- Upright plate that joins both forks of a pallet truck to the lift; the pallet butts against its rear face, which must stay free of projections.
- Datum: truck's middle line, floor (forks lowered), plate's front face.
- Forks: tops at 86, 170 wide, centred at ±195.
- Pull bars pass at ±195, 44 wide over their pins, up to 86 high.
- Four guide blocks, 48 x 84 upright, centred at ±110, heights 132 and 274. Their faces lie 2 behind the datum face and need true, coplanar seats. Each has four M6 threads, 8 deep, on a 35 square.
- Ram force, up to 14.3 kN, enters through two ribs centred at ±72.
- Lift cylinder's back: 1.5 ahead of the front face.
- An M18 x 1 light sensor looks back at -211, height 125.
- A key must reach a screw at 250, height 236, with the forks down or 124 up.
- Three clips hold sensor leads to the front face, each by an M5 screw: at ±208 and -174, height 236.
- Dry indoor use; 300 a year.

The plate is laser-cut from 15 mm S355 and welded to the forks. The ram force doesn't set the thickness: half of it, 7.15 kN, over the 123 from rib to fork gives 0.88 kN m, under 10 MPa in a plate over 200 deep.

The guide screws do set it. The block seats are 2 deep, the screw heads sink 6.5 from behind, and 6.5 remains under them. M6 heads, 6 high, so stay below the face that the pallet touches.

Welding pulls the plate, so seats and screw holes are machined afterwards. Each seat is 54 x 90, leaving 3 round the block for alignment.

The lower edge stands on the forks, with a 50 wide notch up to 94 over each pair of bars: 8 clear. Between the forks the plate reaches down to 56. The top corners slope away outside the guides. Two 16 holes, 124 apart, pass the key in both fork positions. It also has three M5 threads.

The part in build123d (millimetres):

```python
"""Heel plate. The guide blocks' seats and holes are cut after welding."""

import math
from functools import cache
from build123d import *

SIDES = (1, -1)
CLEAR = {3: 3.4, 4: 4.5, 5: 5.5, 6: 6.6, 8: 9, 10: 11, 12: 13.5}  # ISO 273 clearance holes
RAIL_X = 110
BLOCK_Z = (132, 274)
BLOCK_HOLES = 35
BLOCK_SINK = (11, 6.5)
BLOCK_SEAT = (54, 90, 2)
BLOCK_SEAT_R = 9
LIFT = 124
FORK_X = 195
FORK_W = 170
FORK_TOP = 86
HEEL_T = 15
HEEL_SHOULDER = 263
HEEL_TOP = 324
HEEL_EYE = (-211, 125)
ROD_ROOM = 25
PACK_SCREWS = [(250, 236), (300, 236)]
CLIP_REACH = 11
FORK_CLIP_AT = (197, 236)
HEEL_CLIP_X = -185


def sin(a):
    return math.sin(math.radians(a))


def tan(a):
    return math.tan(math.radians(a))


def corners_of(size, at=(0, 0)):
    return [(at[0] + i * size[0] / 2, at[1] + j * size[1] / 2) for i in SIDES for j in SIDES]


def both(half):
    """A half outline and its mirror image."""
    return [*half, *[(-c[0], *c[1:]) for c in half[::-1]]]


def outline(*corners):
    """A face through corners (x, y) or (x, y, radius)."""
    points, runs, edges = [Vector(*c[:2]) for c in corners], [], []
    for k, (p, c) in enumerate(zip(points, corners)):
        a, b = (points[k - 1] - p).normalized(), (points[(k + 1) % len(points)] - p).normalized()
        r, half = c[2] if len(c) > 2 else 0, a.get_angle(b) / 2
        runs.append((p + a * (r / tan(half)), p + (a + b).normalized() * (r / sin(half) - r), p + b * (r / tan(half))) if r else (p,))
    for run, following in zip(runs, runs[1:] + runs[:1]):
        edges += [Edge.make_three_point_arc(*run)] if len(run) == 3 else []
        edges += [Edge.make_line(run[-1], following[0])] if (following[0] - run[-1]).length > 1e-6 else []
    face = Face(Wire(edges))
    return face if face.normal_at().Z > 0 else -face


def holes(d, *spots):
    with Locations(*spots):
        Circle(d / 2, mode=Mode.SUBTRACT)


def at(point, axis=(0, 0, 1), x=None):
    """The place whose z axis points along axis."""
    return Location(Plane(origin=point, z_dir=axis, x_dir=x or ((0, 1, 0) if abs(axis[0]) > 0.9 else Vector(1, 0, 0) - Vector(axis).normalized() * Vector(axis).normalized().X)))


ALONG_Y = (0, 1, 0)
BLOCK_SEATS = [(s * RAIL_X, z) for s in SIDES for z in BLOCK_Z]
BLOCK_SCREWS = [p for seat in BLOCK_SEATS for p in corners_of((BLOCK_HOLES, BLOCK_HOLES), seat)]
FORK_CLIP_SCREWS = [(s * (FORK_CLIP_AT[0] + CLIP_REACH), FORK_CLIP_AT[1]) for s in SIDES]


@cache
def heel_blank():
    inner, outer = FORK_X - FORK_W / 2 - 1, FORK_X + FORK_W / 2
    notch = [(FORK_X - ROD_ROOM, FORK_TOP), (FORK_X - ROD_ROOM, FORK_TOP + 8, 5), (FORK_X + ROD_ROOM, FORK_TOP + 8, 5), (FORK_X + ROD_ROOM, FORK_TOP)]
    with BuildPart() as plate:
        with BuildSketch(Plane.XZ):
            add(outline(*both([(inner, FORK_TOP - 30, 8), (inner, FORK_TOP), *notch, (outer, FORK_TOP), (outer, HEEL_SHOULDER, 8), (150, HEEL_TOP, 30)])))
            holes(18, HEEL_EYE)  # M18 x 1
            holes(5, *FORK_CLIP_SCREWS, (HEEL_CLIP_X + CLIP_REACH, FORK_CLIP_AT[1]))
            holes(16, *[(x, z - up) for x, z in PACK_SCREWS if x < outer for up in (0, LIFT)])  # for the key to the screw ahead of the plate, with the forks down or up
        extrude(amount=-HEEL_T)
    return plate.part


with BuildPart() as plate:
    add(heel_blank())
    with BuildSketch(Plane.XZ):
        with Locations(*BLOCK_SEATS):
            RectangleRounded(*BLOCK_SEAT[:2], BLOCK_SEAT_R)
    extrude(amount=-BLOCK_SEAT[2], mode=Mode.SUBTRACT)
    with Locations(*[at((x, HEEL_T, z), ALONG_Y) for x, z in BLOCK_SCREWS]):
        CounterBoreHole(CLEAR[6] / 2, BLOCK_SINK[0] / 2, BLOCK_SINK[1])

result = plate.part
```
